Please design the top shell of a hand-held toy remote. Heights are from the remote's underside; x is across, y toward the nose.

- Lower shell: joint at 18.4. Outline there 48 mm wide at y = -61, 67 mm at y = 63 before rounding, corner radii 22 and 30.4 mm.
- Board: its top lies at 20. Screws of 2.6 mm, tips at 24.4, come up through it at (±18.5, 46) and (±19.8, -41).
- Twelve rubber keys, tops at 29.5, widening downward by 1° a side, as x, y, half-axes at the top: ±20.3, 12, 6.6 x 6.4; ±19.2, -2.5, 6.9 x 5.8; ±17.7, -16.5, 6.9 x 5.8; ±15.8, -30.5, 6.6 x 5.4; 0, -4.5 and 0, -19, both 8.3 x 6.2; 0, -33, 6.8 x 5.4; 0, -49, 14 x 6.6.
- Joystick at (0, 32): an 18.4 mm knob and four arms, 7.6 mm wide, reaching 15 mm. It tilts. Its 27 mm flange, top at 25.6, must be kept in.
- Status lamp at (-11.5, 48).
- A cemented ring round the joystick has 2.4 mm pegs at (±22, 32) and a 2.6 x 1.8 mm slot at (0, 7.3), which goes on through this shell.

100,000 a year.

Over a third of this shell's top is holes, so what is left between them decides its stiffness. The openings are about 0.3 mm larger all round than the keys' tops, which leaves bars down to about 1.5 mm between the middle ones. The keys widen downward, so the gap is 0.2 mm at the wall's underside. Two keys get a little less, as the rounding inside the side wall reaches into the openings at (±19.2, -2.5). Cut only down to 25, these would keep 0.2 mm of it, which would touch the keys by about 0.04 mm. So I cut the key openings down to 24, which leaves these two about 0.17 mm. I keep the wall at 1.8 mm and put the top at 27.5, so the keys stand 2 mm proud.

The joystick's opening is a 21 mm circle with a cross that clears the arms by 0.9 mm, for the tilt. Between the arms the wall reaches over the flange with 0.1 mm to spare and keeps the stick in.

Four 5 mm bosses come down to the board and clamp it against the lower shell, so the same screws hold board and case. Their pilots are 2.1 mm and 6 mm deep. There is a 3 mm hole for the lamp, a small slot below the joystick, and 2.6 mm holes for the ring's pegs.

It is moulded in ABS, with 2° of draft outside and a 3.5 mm radius round the top edge. All openings face up and need no slides.

CAD program (FreeCAD, mm):

```python
"""Remote face."""

import math
import FreeCAD as App
import Part
from FreeCAD import Vector


def pairs(spots):
    return [(s * u, v) for u, v in spots for s in (1, -1)]


DRAFT = 1.0
PILOT = 2.1
PEG_D, PEG_L = 2.4, 1.4  # pegs that locate the cemented trims; each is listed as u, v and the level of the shell under it
BOARD_T = 1.6
REMOTE = [(24, -61, 22), (33.5, 63, 31), (-33.5, 63, 31), (-24, -61, 22)]
REMOTE_SPLIT = 18.4
REMOTE_H = 27.5
REMOTE_WALL = 1.8
DIAL_Y = 32
REMOTE_KEYS = [(x * s, y, a, b) for x, y, a, b in ((20.3, 12, 6.6, 6.4), (19.2, -2.5, 6.9, 5.8), (17.7, -16.5, 6.9, 5.8), (15.8, -30.5, 6.6, 5.4)) for s in (1, -1)] + [(0, -4.5, 8.3, 6.2), (0, -19, 8.3, 6.2), (0, -33, 6.8, 5.4), (0, -49, 14, 6.6)]
REMOTE_SCREWS = pairs([(18.5, 46), (19.8, -41)])
REMOTE_LAMP = (-11.5, 48)
STICK_ARM = 11.5
DIAL_PEGS = [(x, DIAL_Y, REMOTE_H) for x in (22, -22)]


def rect(u0, u1, v0, v1, r):
    return [(u0, v0, r), (u1, v0, r), (u1, v1, r), (u0, v1, r)]


def outline(points, z, grow=0.0):
    """A closed wire at the level z round convex corners (u, v, radius), counterclockwise, moved outward by grow."""
    spots = [Vector(u, v, z) for u, v, _ in points]
    corners = []
    for i, b in enumerate(spots):
        a, c = spots[i - 1], spots[(i + 1) % len(spots)]
        come, go = (b - a).normalize(), (c - b).normalize()
        turn = come.getAngle(go)
        out = Vector(come.y + go.y, -come.x - go.x, 0).normalize()
        lean = math.tan(turn / 2)
        tip = b + out * (grow / math.cos(turn / 2))
        r = min(points[i][2], 0.49 * min((b - a).Length, (c - b).Length) / lean) + grow
        corners.append((tip - come * (r * lean), tip - out * (r * (1 / math.cos(turn / 2) - 1)), tip + go * (r * lean)))
    edges = []
    for here, there in zip(corners, corners[1:] + corners[:1]):
        edges.append(Part.Arc(*here).toShape())
        edges.append(Part.LineSegment(here[-1], there[0]).toShape())
    return Part.Wire(edges)


def slab(points, root, tip, draft=DRAFT, grow=0.0):
    """A rib, pad or pocket: the outline as given at the level tip, wider by its draft toward root."""
    wider = grow + abs(tip - root) * math.tan(math.radians(draft))
    return Part.makeLoft([outline(points, root, wider), outline(points, tip, grow)], True, True)


def peg(at, d, root, tip, draft=DRAFT):
    """A boss or hole: d across at the level tip, wider by its draft toward the higher level root."""
    base = Vector(at[0], at[1], tip)
    height = root - tip
    cone = Part.makeCone(d / 2, d / 2 + height * math.tan(math.radians(draft)), height, base)
    # The seam faces +y, away from the side walls.
    return cone.rotated(base, Vector(0, 0, 1), 90)


def bore(at, d, mouth, floor):
    """A cored hole, d across at half its depth, with a lead-in at the level mouth."""
    lean = (floor - mouth) / 2 * math.tan(math.radians(0.55))
    profile = [(0, mouth - 1), (d / 2 + lean + 0.3, mouth - 1), (d / 2 + lean + 0.3, mouth), (d / 2 + lean, mouth + 0.3), (d / 2 - lean, floor), (0, floor)]
    points = [Vector(at[0] + r, at[1], z) for r, z in profile]
    section = Part.Face(Part.makePolygon(points + points[:1]))
    return section.revolve(Vector(at[0], at[1], 0), Vector(0, 0, 1), 360)


def pegs(spots, play=0.0, d=PEG_D):
    """The pegs under a trim; with play, their holes through the shell."""
    return [peg((u, v), d + 2 * play, level + 5, level - PEG_L - 15 * play) for u, v, level in spots]


def remote_form(wall):
    """The face of the remote, or the room in it."""
    level = REMOTE_H - wall
    root = REMOTE_SPLIT - 1 if wall > 0 else REMOTE_SPLIT
    form = slab(REMOTE, root, level, 2, -wall - (level - REMOTE_SPLIT) * math.tan(math.radians(2)))
    top = max(form.Faces, key=lambda f: f.CenterOfMass.z)
    return form.makeFillet(3.5 - wall, top.Edges)


def remote_keys(grow, root, tip, draft=DRAFT):
    ends = ((root, grow + abs(tip - root) * math.tan(math.radians(draft))), (tip, grow))
    return [Part.makeLoft([Part.Wire(Part.Ellipse(Vector(x, y, z), a + more, b + more).toShape()) for z, more in ends], True, True) for x, y, a, b in REMOTE_KEYS]


def stick_form(grow, root, tip):
    """The joystick's four arms."""
    return [slab(rect(-a, a, DIAL_Y - b, DIAL_Y + b, 3.6), root, tip, grow=grow) for a, b in ((STICK_ARM + 3.5, 3.8), (3.8, STICK_ARM + 3.5))]


def dial_windows():
    return [peg(REMOTE_LAMP, 3, 32, 25), slab(rect(-1.3, 1.3, DIAL_Y - 25.6, DIAL_Y - 23.8, 0.3), 32, 25)]


seat = REMOTE_SPLIT + BOARD_T
room = remote_form(REMOTE_WALL).cut([peg(at, 5, 30, seat) for at in REMOTE_SCREWS])
face = remote_form(0).cut(room)
# The key openings go down past the rounding inside the side walls.
face = face.cut(
    remote_keys(0.25, 30, 24)
    + [peg((0, DIAL_Y), 21, 30, 25)]
    + stick_form(0.9, 30, 25)
    + dial_windows()
    + pegs(DIAL_PEGS, 0.1)
    + [bore(at, PILOT, seat, seat + 6) for at in REMOTE_SCREWS]
)

result = face
Part.show(result)
```
